- Holds a right-angle bevel drive between a 3 kW motor and a blade spindle: 4 N m, 7 N m peak, 4,800 rpm.
- Datum: the point where the two shafts cross.
- Spindle: bearing 35 × 10 mm, from 0 to 10 mm toward the blades; seal 30 × 5 mm, flush with the blade guard's face at 17 mm. Cover on the other side at 66 mm, with a 73 mm pilot and the spindle's second bearing. Guard and cover each take four M5 screws, 42 × 80 mm apart.
- Bevel wheel: 68 mm across, fitted from the cover's side. Pinion: 22 mm across, fitted from the motor's side.
- Motor shaft: bearings 26 × 8 mm at 42 to 50 mm and 28 × 7 mm at 98 to 105 mm.
- Motor housing: joint at 135 mm, 103.8 mm spigot, 3 mm long over a 1 mm fan baffle, four M5 on a 116 mm circle. It holds the motor shaft's third bearing.
- An M4 earth screw on the same circle, 49 mm toward the blades and 32 mm below the motor's axis.
- A 90 mm fan at 110 to 130 mm needs outlets away from the blades.
- An M8 bolt underneath, 62.5 mm from the motor's axis and 126 mm along it from the datum, takes the feed force, 350 N rated and 600 N at its peak.
- 300 a year.

The case must hold two shafts square, carry away heat and enclose grease and a fan. A356 does this in one casting. At 300 a year a sand pattern pays and a steel die does not.

The mould parts across the spindle, with 1.5° of draft. One core forms gear room, shaft ways and fan chamber. A tub of 82 mm round a 72 mm bore leaves 2 mm round the wheel and a 5 mm wall at the parting, which the draft thins to about 3 mm at the cover. Webs and ribs join it to the 128 mm bell.

The bores step down inward. Along the motor they go 28, 27, 26 and 23 mm, and along the spindle 72, 35 and 30 mm, so each line is bored from one side and stays true. A groove for a circlip holds the front motor bearing.

Air leaves by slots in the bell on the cover's side and underneath, away from the blades. A milled flat with an M8 thread takes the feed force. One M4 thread in the joint face earths the case.

The model, in CadQuery:

```python
"""Gear case. Origin where the shafts cross: spindle along x, blades toward -x; motor along z, toward -z; underneath is +y.
The hood is the blade guard, and the cradle is the bracket that the M8 bolt comes through."""

import math
import cadquery as cq

LEAD_IN = 0.5  # chamfer of a seat
B6000 = (10, 26, 8)
B6003 = (17, 35, 10)
B6902 = (15, 28, 7)
BEARING_PRESS = 0.015
CASE_D, CASE_FACE, CASE_RIM, CASE_FLOOR, POCKET_D, WHEEL_ROOM, LOBE_D, LOBES = 82, -17, 66, -12, 69, 72, 14, (42, 80)
DRAFT, CAST_STOCK, SEAT_STOCK, CORED = 1.5, 2, 1.6, 19  # the pinion's way is cored
NECK_D, WEB, CAST_WALL, BOSS_6003 = 34, (68, 52), 5, 42  # the webs join tub and bell on both sides of the neck
FLANK_BOSS, FLANK_RIB, FLANK_RIBS_Z = (14, 58, -58), (7, 8, 48), (-75, -89)  # boss: diameter, height, z; ribs: thickness, depth, height
BELL_D, BELL_BORE, BELL_Z, BELL_RIM, BELL_FRONT, BELL_FLAT = 128, 104, -135, 18, -100, 62.5
MOTOR_BOLT_R, MOTOR_BOLTS = 58, (45, 135, 225, 315)
HEAD_EARTH = 147
EARTH_THREAD = 10
OUTLET_W, OUTLETS_Z, SIDE_OUTLET, UNDER_OUTLET, OUTLET_FROM = 8, (-124, -113), 56, (12, 33), 36  # cooling air leaves round the fan, away from the wet hood
COVER_PILOT = 73
SEAL = (17, 30, 5)  # flush with the hood face; the hood's back holds it in
PINION_BACK, PINION_BORE, PINION_BORE_END, PINION_RELIEF = -42, 23, -25, (27, -54)
FRONT_BEARING_Z, MIDDLE_BEARING_Z, BEARING_FLOAT = PINION_BACK - B6000[2], -105, 1
MIDDLE_SEAT_Z = MIDDLE_BEARING_Z + B6902[2] + BEARING_FLOAT  # the front bearing locates the rotor; the other two float in their seats
CIRCLIP_GROOVE = (27.2, 1.3)
COVER_THREAD, HOOD_THREAD, MOTOR_THREAD, PILOT_DEPTH, SPIGOT_DEPTH, BELL_FLOOR = 14, 12, 14, 4, 4, -107  # depths of threads and seats


def polar(r, angle):
    return r * math.cos(math.radians(angle)), r * math.sin(math.radians(angle))


def grid(a, b):
    return [(i * a / 2, k * b / 2) for i in (-1, 1) for k in (-1, 1)]


def turned(*outline):
    """A body of revolution about z through (diameter, z) corners; a third number chamfers that corner."""
    points = []
    for i, (d, z, *size) in enumerate(outline):
        corner = cq.Vector(d / 2, z)
        if size:
            for beside in (outline[i - 1], outline[(i + 1) % len(outline)]):
                way = cq.Vector(beside[0] / 2, beside[1]) - corner
                points.append(corner + way.normalized() * size[0])
        else:
            points.append(corner)
    return cq.Workplane("XZ").polyline(points).close().revolve(360, (0, 0, 0), (0, 1, 0))


def turned_on_spindle(*outline):
    """The same about x, through (diameter, x) corners."""
    return turned(*outline).rotate((0, 0, 0), (1, 1, 1), 120)


def drafted(outline, *levels):
    """An outline drawn out along x, which narrows from the parting plane x = 0 by the mould's draft."""
    wires = [outline(abs(x) * math.tan(math.radians(DRAFT))).translate((x, 0, 0)).val() for x in levels]
    return cq.Workplane(obj=cq.Solid.makeLoft(wires, True))


def web_outline(wide, z, corner, less):
    return (
        cq.Workplane("YZ")
        .moveTo(0, sum(z) / 2)
        .rect(wide - 2 * corner, z[1] - z[0] - 2 * corner)
        .offset2D(corner - less)
    )


def flank_boss_outline(less):
    return cq.Workplane("YZ").moveTo(-WEB[0] / 2 - 1, FLANK_BOSS[2]).circle(FLANK_BOSS[0] / 2 - less)


def flank_rib_outline(z, less):
    """A buttress on the web's outer face."""
    deep, thick, corner = CAST_WALL + FLANK_RIB[1] - 5 * less, FLANK_RIB[0] - 2 * less, 2
    return (
        cq.Workplane("YZ")
        .moveTo(CAST_WALL - WEB[0] / 2 - deep / 2, z)
        .rect(deep - 2 * corner, thick - 2 * corner)
        .offset2D(corner)
    )


def gear_case_outline(less=0, root=4):
    """Tub and screw lobes, seen along the spindle."""
    tub, lobe = CASE_D / 2 - less, LOBE_D / 2 + 1 - less
    reach, lean = math.hypot(*LOBES) / 2, math.degrees(math.atan2(LOBES[1], LOBES[0]))
    # angle at the tub's centre between a lobe and the centre of its root fillet
    spread = math.degrees(math.acos(((tub + root) ** 2 + reach**2 - (lobe + root) ** 2) / (2 * (tub + root) * reach)))
    points = []
    for angle in (lean, 180 - lean, 180 + lean, 360 - lean):
        centre = cq.Vector(*polar(reach, angle))
        roots = [cq.Vector(*polar(tub + root, angle + turn)) for turn in (-spread, spread)]
        on_tub = [r * (tub / (tub + root)) for r in roots]
        on_lobe = [centre + (r - centre) * (lobe / (lobe + root)) for r in roots]
        points += [on_tub[0], on_lobe[0], on_lobe[1], on_tub[1]]
    outline = cq.Workplane("YZ").moveTo(points[-1].x, points[-1].y).threePointArc((tub, 0), points[0])
    for point in points[1:]:
        outline = outline.tangentArcPoint(point, relative=False)
    return outline.close()


def gear_case_rooms(stock=0):
    """What the core leaves hollow: the fan's chamber, the gears' room, and the ways for both shafts."""
    rim, mouth, shoulder = CASE_RIM + CAST_STOCK, BELL_Z - CAST_STOCK, SEAT_STOCK - B6003[2]
    seal, seat = SEAL[1] - 2 * SEAT_STOCK, B6003[1] - 2 * SEAT_STOCK
    fan_room = turned((0, mouth), (BELL_BORE - 3, mouth), (BELL_BORE - 6, BELL_FLOOR, 3), (CORED + 4, BELL_FLOOR), (CORED, BELL_FLOOR + 2),
                      (CORED, -BOSS_6003 / 2 - 6), (0, -BOSS_6003 / 2 - 6))
    gear_room = turned_on_spindle((0, CASE_FACE - CAST_STOCK), (seal, CASE_FACE - CAST_STOCK), (seal, shoulder), (seat, shoulder), (seat, stock),
                                  (BOSS_6003 - 1, stock), (BOSS_6003, CASE_FLOOR, 2), (POCKET_D - 1, CASE_FLOOR, 2), (POCKET_D, rim), (0, rim))
    return fan_room.union(gear_room)


def gear_case_casting(stock=0):
    """Sand casting without its core, parted on x = 0; stock stands on the faces that are machined."""
    case = drafted(lambda less: gear_case_outline(less, 4 + less), CASE_FACE - stock, 0, CASE_RIM + stock)
    case = case.union(drafted(lambda less: web_outline(WEB[0], (BELL_FRONT - 8, -CASE_D / 4), 8, less), -3, 0, WEB[1]))
    case = case.union(drafted(flank_boss_outline, -3, 0, FLANK_BOSS[1]))
    for z in FLANK_RIBS_Z:
        case = case.union(drafted(lambda less: flank_rib_outline(z, less), -3, 0, FLANK_RIB[2]))
    case = case.union(turned((0, BELL_Z - stock), (BELL_D - 1, BELL_Z - stock), (BELL_D, BELL_Z + BELL_RIM), (BELL_BORE + 8, BELL_Z + BELL_RIM + 8),
                             (BELL_BORE + 4, BELL_FRONT - 2, 3), (0, BELL_FRONT)))
    case = case.cut(drafted(lambda less: web_outline(WEB[0] - 16, (BELL_FRONT + 3, -CASE_D / 2 - 12), 6, -less), CAST_WALL, CASE_RIM))
    neck = cq.Workplane("XY", origin=(0, 0, BELL_FRONT - 4)).circle((NECK_D - 0.4) / 2).extrude(-BELL_FRONT - CASE_D / 4)
    return case.union(neck)


spindle_seat, front_seat = B6003[1] - BEARING_PRESS, B6000[1] - BEARING_PRESS
case_rim = cq.Workplane("YZ", origin=(CASE_RIM, 0, 0))
case_face = cq.Workplane("YZ", origin=(CASE_FACE, 0, 0))
bell_mouth = cq.Workplane("XY", origin=(0, 0, BELL_Z))

case = gear_case_casting().cut(gear_case_rooms())

# Along the spindle: the seal's seat, the bearing's seat, room for the wheel, the cover's pilot
case = case.cut(
    turned_on_spindle((0, CASE_FACE), (SEAL[1] + 2 * LEAD_IN, CASE_FACE), (SEAL[1], CASE_FACE + LEAD_IN), (SEAL[1], -B6003[2]), (spindle_seat, -B6003[2]),
                      (spindle_seat, 0, LEAD_IN), (WHEEL_ROOM, 0), (WHEEL_ROOM, CASE_RIM), (0, CASE_RIM))
)
case = case.copyWorkplane(case_rim).circle(COVER_PILOT / 2).cutBlind(-PILOT_DEPTH)
case = case.copyWorkplane(case_rim).pushPoints(grid(*LOBES)).circle(5 / 2).cutBlind(-COVER_THREAD)  # tapped M5: cover
case = case.copyWorkplane(case_face).pushPoints(grid(*LOBES)).circle(5 / 2).cutBlind(HOOD_THREAD)  # tapped M5: hood

# Along the motor: the housing's spigot, the middle bearing's seat, the front bearing's seat with its circlip's groove, room for the pinion
case = case.copyWorkplane(bell_mouth).circle(BELL_BORE / 2).cutBlind(SPIGOT_DEPTH)
case = case.cut(
    turned((0, BELL_FLOOR), (B6902[1] + 2 * LEAD_IN, BELL_FLOOR), (B6902[1], BELL_FLOOR + LEAD_IN), (B6902[1], MIDDLE_SEAT_Z), (PINION_RELIEF[0], MIDDLE_SEAT_Z), PINION_RELIEF,
           (front_seat, PINION_RELIEF[1] + LEAD_IN), (front_seat, PINION_BACK), (PINION_BORE, PINION_BACK), (PINION_BORE, PINION_BORE_END), (0, PINION_BORE_END))
)
case = case.cut(cq.Workplane("XY", origin=(0, 0, FRONT_BEARING_Z)).circle(CIRCLIP_GROOVE[0] / 2).extrude(-CIRCLIP_GROOVE[1]))
case = case.copyWorkplane(bell_mouth).pushPoints([polar(MOTOR_BOLT_R, a) for a in MOTOR_BOLTS]).circle(5 / 2).cutBlind(MOTOR_THREAD)  # tapped M5: motor housing
case = case.copyWorkplane(bell_mouth).pushPoints([polar(MOTOR_BOLT_R, HEAD_EARTH)]).circle(4 / 2).cutBlind(EARTH_THREAD)  # tapped M4: earth

# Side outlets
case = case.cut(
    cq.Workplane("YZ", origin=(OUTLET_FROM, 0, 0))
    .pushPoints([(0, z) for z in OUTLETS_Z])
    .slot2D(SIDE_OUTLET, OUTLET_W)
    .extrude(BELL_D)
)
# Under outlets, on both sides of the cradle's screw
case = case.cut(
    cq.Workplane("ZX", origin=(0, OUTLET_FROM, 0))
    .pushPoints([(z, side * sum(UNDER_OUTLET) / 2) for z in OUTLETS_Z for side in (-1, 1)])
    .slot2D(UNDER_OUTLET[1] - UNDER_OUTLET[0], OUTLET_W, 90)
    .extrude(BELL_D)
)
case = case.cut(
    cq.Workplane("XY", origin=(-BELL_D, BELL_FLAT, BELL_Z))
    .box(2 * BELL_D, BELL_D - BELL_FLAT, BELL_FRONT - BELL_Z, centered=False)
)  # seat for the cradle's screw
case = case.cut(cq.Workplane("XZ", origin=(0, BELL_FLAT, BELL_Z + BELL_RIM / 2)).circle(8 / 2).extrude(15))  # tapped M8

result = case
```
